Design the worm that drives a 27-tooth bronze wheel at a ratio of 6.75, on crossed axes 50 mm apart.

The wheel has a module of 2.5, a pitch diameter of 67.5 mm and flanks for a right-hand thread, straight at 20 degrees in the axial section. From the worm's axis, the wheel's tips reach in to 13.75 mm, and the round bottoms of its spaces lie at about 19.3 mm.

The worm sits on a 16 mm shaft seat, ground 0.012 mm over size, with a 5 × 5 × 22 mm key at mid-length, 3 mm deep in the shaft. With the middle of the mesh as zero, a 23 mm shoulder stands at +18 mm and a 25 mm clamping washer at -18 mm.

Torque peaks at 7.5 Nm and thrust at 1.33 kN, reversing at every stroke, at 3,000 rpm in synthetic oil. Play in the mesh should be about 0.08 mm. 2,000 a year.

A ratio of 6.75 with 27 teeth means four starts. The centres leave a pitch diameter of 32.5 mm, so the lead is 31.4 mm and the lead angle 17.1 degrees.

Steel sliding on bronze at 3,000 rpm wants a hard, smooth flank. I use 16MnCr5, turned with its four starts cut on the lathe, then case-hardened. The bore is ground true to the flanks afterwards, and the flanks are lapped and polished to Ra 0.4.

The thread stands only 2 mm above the pitch line, 36.5 mm across, which keeps it about 1 mm clear of the wheel's round roots. The root diameter of 26.5 mm clears the wheel's tips by 0.5 mm and leaves about 2.6 mm of steel outside the keyway's corners. The 0.08 mm of play is taken off the thread's thickness. The body fills the 36 mm between shoulder and washer, and 2 mm chamfers at both ends help it screw into mesh.

The part in CadQuery (millimetres):

```python
"""Worm."""

import math
import cadquery as cq

CENTRES = 50
WORM_KEY = (5, 22, 3)
MODULE, STARTS, WHEEL_TEETH, PRESSURE_ANGLE = 2.5, 4, 27, 20  # in the worm's axial section, form ZA
BACKLASH = 0.08
TIP_GAP = 0.2 * MODULE
WHEEL_PITCH_D = MODULE * WHEEL_TEETH
WORM_PITCH_D = 2 * CENTRES - WHEEL_PITCH_D
LEAD = math.pi * MODULE * STARTS
ADDENDUM = 0.8 * MODULE
WORM_D, WORM_ROOT_D = WORM_PITCH_D + 2 * ADDENDUM, WORM_PITCH_D - 2 * (MODULE + TIP_GAP)
WORM_L = 36
WORM_BORE = 16


def tan(degrees):
    return math.tan(math.radians(degrees))


def keyway(bore, key):
    """Width of a hub's keyway, and how far it reaches from the axis."""
    return key[0], bore / 2 + key[0] - key[2] + 0.3


LEAD_IN = 0.8

WORM_END = -WORM_L / 2
WORM_GAP = LEAD / STARTS / 2 + BACKLASH  # axial width of the groove on the pitch line


def groove_width(d):
    return WORM_GAP + (d - WORM_PITCH_D) * tan(PRESSURE_ANGLE)


# Right hand, four starts, straight flanks in the axial section; after the quench they are lapped and polished to Ra 0.4, not thread-ground
mouth = WORM_D + 0.6
groove = [(d / 2, side * groove_width(d) / 2) for d, side in ((WORM_ROOT_D, -1), (mouth, -1), (mouth, 1), (WORM_ROOT_D, 1))]
turn = (
    cq.Workplane("XZ")
    .polyline(groove)
    .close()
    .sweep(cq.Wire.makeHelix(LEAD, LEAD, WORM_PITCH_D / 2), isFrenet=True)
)

worm = (
    cq.Workplane("XY", origin=(0, 0, WORM_END))
    .circle(WORM_D / 2)
    .circle(WORM_BORE / 2)
    .extrude(WORM_L)
    .edges(cq.selectors.RadiusNthSelector(-1))
    .chamfer(2)
    .edges(cq.selectors.RadiusNthSelector(0))
    .chamfer(LEAD_IN)
)
for start in range(STARTS):
    for z in (-LEAD, 0):
        place = cq.Location((0, 0, z), (0, 0, 1), 360 * start / STARTS)
        worm = worm.cut(turn.val().moved(place), clean=False)

width, reach = keyway(WORM_BORE, WORM_KEY)
worm = worm.cut(
    cq.Workplane("XY", origin=(0, 0, WORM_END)).box(reach, width, WORM_L, centered=(False, True, False))
)

result = worm
```
